Ceramic posts hold the 7 kV anode of an ion pump. Titanium sputtered beside the anode's cells would coat them and short them out, so each post gets a live shield at its anode end. That makes 4,000 a year.

Heights start at the anode's rail, a strip 14 mm wide, with the cells below it. The post has a 10 mm shoulder that clamps the shield to the rail with at least 14 N, and a 6.7 mm spigot that passes through both. An earthed bracket faces the rail 11.9 mm up or more, and its side walls stand 21.8 mm from the post's axis. An earthed cup, 17 mm across, surrounds the post's far end and comes down to 5.9 mm above the rail.

Live and earthed metal must stay 3 mm apart. The next post, with its own shield, is 31.2 mm away. Expect ultra-high vacuum, the edge of the discharge and bakes at 450 °C.

Titanium flies up from beside the cells, so the shield is a cup with its floor on the rail and its mouth toward the bracket. Atoms that pass over its rim are still rising: they hit the earthed cup or pass above it, and miss the ceramic inside the two cups.

It is 7.5 mm high, which overlaps the earthed cup by 1.6 mm and leaves 4.4 mm to the bracket. A rim below 5.9 mm would leave a straight way in between the two cups.

The cup is 26 mm across. Inside its 0.46 mm wall, that leaves 4.0 mm to the earthed cup, above the 3 mm needed. Neighbouring shields stand 5.2 mm apart.

The material is 304L sheet, which bears the bake. A cup this shallow needs a blank of about 38 mm, only 1.5 times its diameter, so it can be drawn in one stroke. The inside corner has a 1.5 mm radius, about three thicknesses. The 7 mm hole gives the spigot 0.3 mm of play.

CAD program (build123d, mm):

```python
"""Anode shield."""

from build123d import *

SHIELD_T, SHIELD_R = 0.46, 1.5  # sheet thickness and inside corner radius
SPIGOT_HOLE = 7
OUTER_CUP = (26, 7.5)
ON_BASE = (Align.CENTER, Align.CENTER, Align.MIN)


def cup(d, height):
    with BuildPart() as shield:
        Cylinder(d / 2, height, align=ON_BASE)
        fillet(shield.edges().sort_by(Axis.Z)[0], SHIELD_R + SHIELD_T)
        offset(amount=-SHIELD_T, openings=shield.faces().sort_by(Axis.Z)[-1])
        Hole(SPIGOT_HOLE / 2)
    return shield.part


result = cup(*OUTER_CUP)
```
